- Side wall of a robot's chassis, behind thin covers; the same part left and right, 20 a year. Salty, wet air.
- Coordinates: distance from the machine's rear, height above ground, in mm.
- Stands on the floor plate at 59.4. Room: 265 to 1,600 long, up to 1,258 high; behind 490 a deck lies over it at 637.
- A tank slides out through it: 565 to 1,065, up to 480 high.
- A load wheel's bracket lies in its plane from 1,410 to 1,547, with its rear edge sloping to 1,460 at its top, 167 high. There it pushes up with 5.9 kN on a flat 59 long, whose outer edge lies 0.15 inside the covers.
- M6 cover screws: 488 (90, 314, 622); 527 and 1,105 (90, 622); 1,560 (250, 622, 690, 1,205); 570 and 1,170 (690, 1,205); 515 (720, 1,190); 600, 1,050 and 1,420 (1,240).
- Welded to its inner face, with heights in brackets: cross members at 473 to 533 (59 to 179) and 1,070 to 1,190 (59 to 119); a bulkhead at 533 to 540 (59 to 1,255); rails at 540 to 590 (590 to 640), 493 to 533 (1,225 to 1,255) and 1,420 to 1,480 (1,215 to 1,255); the deck's ledge at 300 to 480 (625 to 637); a shelf at 1,125 to 1,335 (387 to 400) and a bracket at 1,125 to 1,205 (1,225 to 1,238) for the brushes' lift.
- Two screw heads of a handle, 10.5 across, stand 3.3 into its plane from the cover: 625 (690, 790).

This wall ties floor, cross members and roof together, takes part of a wheel's load and carries twenty cover screws. One flat sheet of 6.35 mm stainless 304, laser-cut and welded in, does all of it. The thickness holds M6 threads without nuts. With no bends, the same piece fits either side.

The tank's opening runs from 555 to 1,070 mm and up to 505 mm, which leaves 5 mm at the tighter side and 25 mm above. A notch fits round the wheel's bracket and bears on its top: 5,900 / (59 x 6.2) = 16 MPa.

Behind 490 mm the sheet stops under the deck; ahead of that it rises to 1,255 mm. Four windows with 25 mm corners take out about 27 kg where no screw or load needs metal.

CAD program (CadQuery, mm):

```python
"""Side frame."""

import cadquery as cq


def grid(us, vs):
    return [(u, v) for u in us for v in vs]


T6 = 6.35
T13 = 12.7
T25 = 25.4
BASE_Z, DECK, TOP = 34, 650, 1260
FLOOR, UNDER_DECK, FRAME_TOP = BASE_Z + T25, DECK - T13, TOP - 5
SIDE_SEAM = 508
MEMBER = (60, 120)
FLAT_TOP = FLOOR + MEMBER[0]
MID_MEMBER_Y = 1070
MAST_Y = 1600
BODY_END = MAST_Y - T13
LOAD_Y = 1520
LOAD_WHEEL = 250
WHEEL_CHEEK = (-110, 27, 42)  # its rear, front and top, from the axle
SHELF_Z = 400
TANK_Y = (565, 1065)
SCREW_ROWS = (622, 314)
CORNER_SIDE_SCREWS = [(SIDE_SEAM - 20, z) for z in (*SCREW_ROWS, 90)]
LOWER_SCREWS = [*grid((SIDE_SEAM + 19, 1105), (90, SCREW_ROWS[0])), (1560, SCREW_ROWS[0]), (1560, 250)]
UPPER_SCREWS = grid((570, 1170, 1560), (690, 1205))
HOOD_SCREWS = grid((600, 1050, 1420), (1240,))
CABINET_SCREWS = grid((515,), (720, 1190))


def corners_at(y0, y1, z):
    """Selects the plate's corner edges from y0 to y1 at height z."""
    return cq.selectors.BoxSelector((-1, y0 - 1, z - 1), (T6 + 1, y1 + 1, z + 1))


tank_door = [(TANK_Y[0] - 10, FLOOR), (TANK_Y[0] - 10, 505), (MID_MEMBER_Y, 505), (MID_MEMBER_Y, FLOOR)]
back, front, top = LOAD_Y + WHEEL_CHEEK[0] - 2, LOAD_Y + WHEEL_CHEEK[1] + 2, LOAD_WHEEL / 2 + WHEEL_CHEEK[2]
cheek_seat = [(back, FLOOR), (back + 48, top), (front, top), (front, FLOOR)]  # the outer wheel cheek bears on its top

frame = (
    cq.Workplane("YZ")
    .polyline([
        (275, FLOOR), *tank_door, *cheek_seat, (BODY_END, FLOOR),
        (BODY_END, FRAME_TOP), (490, FRAME_TOP), (490, UNDER_DECK), (275, UNDER_DECK),
    ])
    .close()
    .extrude(T6)
)
frame = frame.edges("|X").edges(corners_at(TANK_Y[0] - 10, MID_MEMBER_Y, 505)).fillet(20)
frame = frame.edges("|X").edges(corners_at(back + 48, front, top)).fillet(3)
frame = frame.edges("|X").edges(corners_at(490, BODY_END, FRAME_TOP)).fillet(5)

for u0, u1, v0, v1 in (
    (320, 465, 110, 580),
    (1135, 1360, FLAT_TOP + 20, SHELF_Z - 50),
    (595, 1120, 670, 1180),
    (1220, 1530, 700, 1180),
):
    window = (
        cq.Workplane("YZ")
        .center((u0 + u1) / 2, (v0 + v1) / 2)
        .rect(u1 - u0, v1 - v0)
        .extrude(T6)
        .edges("|X")
        .fillet(25)
    )
    frame = frame.cut(window)

screws = (
    cq.Workplane("YZ")
    .pushPoints(CORNER_SIDE_SCREWS + LOWER_SCREWS + UPPER_SCREWS + HOOD_SCREWS + CABINET_SCREWS)
    .circle(6 / 2)
    .extrude(T6)
)

result = frame.cut(screws)
```
